Cables pass through the hollow shaft of a robot joint, and the shaft spins at up to 5070 rpm. They need a still sleeve round them.

The sleeve is held by the link on the joint's output: a wall 8 mm thick with a 20 mm bore. Take the wall's underside as datum. Below it the bore opens to 28 mm, and from 2 mm down the spinning bore of 22 mm runs to 129 mm. Above the wall there is a round of 50 mm, in which the heads of the link's eight screws leave 31.5 mm clear.

Five leads of 5 and 6 mm fill a circle of 16.5 mm. The sleeve goes in last, from above, where only fingers reach. It turns slowly with the link and carries no load but the cables' rubbing. Three joints per robot, so 150 a year.

Between a 16.5 mm bundle and a 22 mm spinning bore there is 2.75 mm a side for wall and air. The tube is 17 mm inside and 19.9 outside, which leaves just over 1 mm to the shaft.

Acetal slides well against cable jackets and springs enough to snap in. The liner is drilled and turned from rod.

A 25 mm collar stops it on top of the wall. Just below the wall a barb of 20.66 mm, with a long taper, squeezes through the 20 mm bore and springs out, so that no screw or tool is needed. Between them the tube is 20.04 mm and sits without rattle.

Fingers couldn't push in a barb that is a closed ring: to squeeze it by 0.66 mm, or 3%, takes over a thousand newtons. So the liner has four slots 2 mm wide, cut from the top through collar and barb to 20 mm below the datum. The four tongues between them give way to less than 20 N. Two saw cuts across the upper end make the slots, and their edges are deburred, as the cables rub on them. With the barb's 0.1 mm of play under the wall, a side push can swing the tube's lower end by 0.6 mm, which still clears the shaft.

It ends 130 mm below the datum, 1 mm past the shaft, so that no lead can touch the spinning edge. Its upper mouth is bevelled inside, where the cables bend away. The lower mouth has the same bevel of 0.5 mm, for the cables bend and twist there too, and a square edge would chafe them.

The model, in FreeCAD:

```python
"""Large liner."""

import FreeCAD as App
import Part
from FreeCAD import Vector


def turned(profile):
    """Revolves a profile of (diameter, z) about the z axis."""
    points = [Vector(diameter / 2, 0, z) for diameter, z in profile]
    face = Part.Face(Part.makePolygon(points + points[:1]))
    return face.revolve(Vector(0, 0, 0), Vector(0, 0, 1), 360)


SHAFT_END = -129
LINK_WALL = 8
LINER = 20
d = LINER
wall = 1.5
top = LINK_WALL
end = SHAFT_END - 1
slot, root = 2, -20  # width and lower end of the slots between the barb's four tongues

part = turned([(d - 2 * wall + 1, top + 2), (d + 5, top + 2), (d + 5, top), (d + 0.04, top), (d + 0.04, -0.1), (d + 0.66, -0.1), (d + 0.66, -0.5), (d - 0.1, -2.5), (d - 0.1, end + 0.4), (d - 0.5, end),
               (d - 2 * wall + 1, end), (d - 2 * wall, end + 0.5), (d - 2 * wall, top + 1.5)])
for x, y in ((d + 6, slot), (slot, d + 6)):  # two saw cuts make the four slots
    part = part.cut(Part.makeBox(x, y, top + 3 - root, Vector(-x / 2, -y / 2, root)))

result = part
Part.show(result)
```
